- Job: props one of two shelf arms that carry a control cabinet on the end of a machine frame.
- Datums: the outer face of an upright post, and the floor.
- Post: 40 mm square steel tube with 4 mm walls, like the arm, from 6 to 134 mm above the floor.
- Arm: 40 mm square tube in the same vertical plane. Its underside is 134 mm above the floor and it reaches 310 mm out from the post's face.
- Load: half of a 25 kg cabinet, centred 190 mm out, plus knocks from handling by crane.
- Indoors, in a welding shop.
- Nothing may touch the floor.
- Needed: 300 a year.

Half the cabinet is 123 N. A prop that meets the arm 182 mm out carries about 128 N vertically, or 256 N along its axis at 30°. That is under 1 MPa in 40 × 4 square tube, so strength doesn't decide, and I use the section of its neighbours, in S235: one stock size, and side walls that line up for the welds.

The slope matters more. At 45° the prop would meet the arm only about 100 mm out. At 30° it reaches 182 mm, almost under the cabinet's middle, while its lower edge ends level with the post's foot, 6 mm clear of the floor.

The piece is sawn from bar length, 209.8 mm along its axis. One end is mitred 30° from square to lie on the post, the other 60° to lie under the arm. Both ends are sealed by the welds, so a 4.1 mm hole in one wall lets the hot air out.

The part in CadQuery (millimetres):

```python
"""Shelf brace, drawn level along x with the middle of its axis at the origin. In place, x rises at 30 degrees away from the post, and the vent is underneath."""

import math
import cadquery as cq

FOOT_T = 12
BEAM_H = 150
BEAM_TOP = FOOT_T + BEAM_H
RAIL_T = 12
RAIL_TOP = BEAM_TOP + RAIL_T
TUBE, TUBE_WALL, TUBE_R = 40, 4, 6
SHELF_FOOT = 6
BRACE_ANGLE = 30
POST_L = RAIL_TOP - TUBE - SHELF_FOOT
BRACE_L = (POST_L - TUBE / 2 / math.cos(math.radians(BRACE_ANGLE))) / math.sin(math.radians(BRACE_ANGLE))  # along its axis
VENT_D = 4.1  # lets the air out of a tube while it is welded shut


def square_bar(size, r, length):
    return cq.Workplane("YZ").rect(size, size).extrude(length / 2, both=True).edges("|X").fillet(r)


def shelf_tube(length, start=0, end=0):
    """Square tube along x; its ends are mitred about z."""
    stock = length + 2 * TUBE
    tube = square_bar(TUBE, TUBE_R, stock).cut(
        square_bar(TUBE - 2 * TUBE_WALL, TUBE_R - TUBE_WALL, stock)
    )
    start_dx = TUBE * math.tan(math.radians(start))
    end_dx = TUBE * math.tan(math.radians(end))
    between_mitres = (
        cq.Workplane("XY")
        .polyline([
            (-length / 2 - start_dx, -TUBE),
            (length / 2 - end_dx, -TUBE),
            (length / 2 + end_dx, TUBE),
            (-length / 2 + start_dx, TUBE),
        ])
        .close()
        .extrude(TUBE, both=True)
    )
    return tube.intersect(between_mitres)


BRACE_MITRES = (BRACE_ANGLE, BRACE_ANGLE - 90)
tube = shelf_tube(BRACE_L, *BRACE_MITRES)

vent = cq.Workplane("XZ").circle(VENT_D / 2).extrude(TUBE)

result = tube.cut(vent)
```
